- Job: pass the lift force of a jack screw into its thrust bearing, and back the spring stack that cushions the nut at the top of travel.
- Datum: the bearing's lower face, 32 mm across with a 15 mm bore. It is recessed 3 mm into a housing whose mouth is 33 mm wide.
- The screw is 18 mm in diameter up to a shoulder 3 mm below the datum, and 14.98 mm above it.
- The shoulder pushes up with 15.6 kN.
- The top spring's inner edge, 20.4 mm in diameter, meets this part 16 mm below the datum and pushes up with as much as 14 kN. That force must return to the screw and not reach the bearing.
- An 8 x 30 mm spring pin through the screw, 9.5 mm below the datum, is available for this.
- It turns with the screw, in grease.

Two forces meet here, so I give each its own path. The lift force enters at the top: a socket of 18.2 mm, 13 mm deep, takes the screw up to its shoulder, which bears on a 3 mm web directly under the bearing. The ring of contact between 15.2 and 18 mm is 73 mm², so the pressure is 15,600 / 73 = 214 MPa. I therefore harden the part, in C45.

The spring force goes through the 8 mm cross hole into the pin, and so back into the screw. The hole lies where the screw is still 18 mm thick.

Outside, 32 mm supports the bearing washer over its full width and clears the housing's mouth by 0.5 mm a side. The lower face, from 18.2 to 32 mm, catches the spring's edge. The ring is turned from bar, cross drilled and then hardened.

The model, in CadQuery:

```python
"""Collar. z = 0 is its lower face, 16 mm below the bearing's lower face, and z points up. Sits on the screw's shoulder under the bearing. Its pin returns the upper disc springs' force to the screw."""

import cadquery as cq

SHANK_D = 18
CROSS_PIN_D = 8
COLLAR_D, COLLAR_H, COLLAR_BORE, COLLAR_SOCKET = 32, 16, 15.2, (SHANK_D + 0.2, 13)  # socket: diameter, depth


def cross_hole(d, z, start=-50, end=50):
    """A hole along x."""
    return cq.Workplane("YZ", origin=(start, 0, z)).circle(d / 2).extrude(end - start)


def ring(outside, bore, height):
    return cq.Workplane("XY").circle(outside / 2).circle(bore / 2).extrude(height)


collar = (
    ring(COLLAR_D, COLLAR_BORE, COLLAR_H)
    .cut(cq.Workplane("XY").circle(COLLAR_SOCKET[0] / 2).extrude(COLLAR_SOCKET[1]))
    .cut(cross_hole(CROSS_PIN_D, COLLAR_SOCKET[1] / 2))
)

result = collar
```
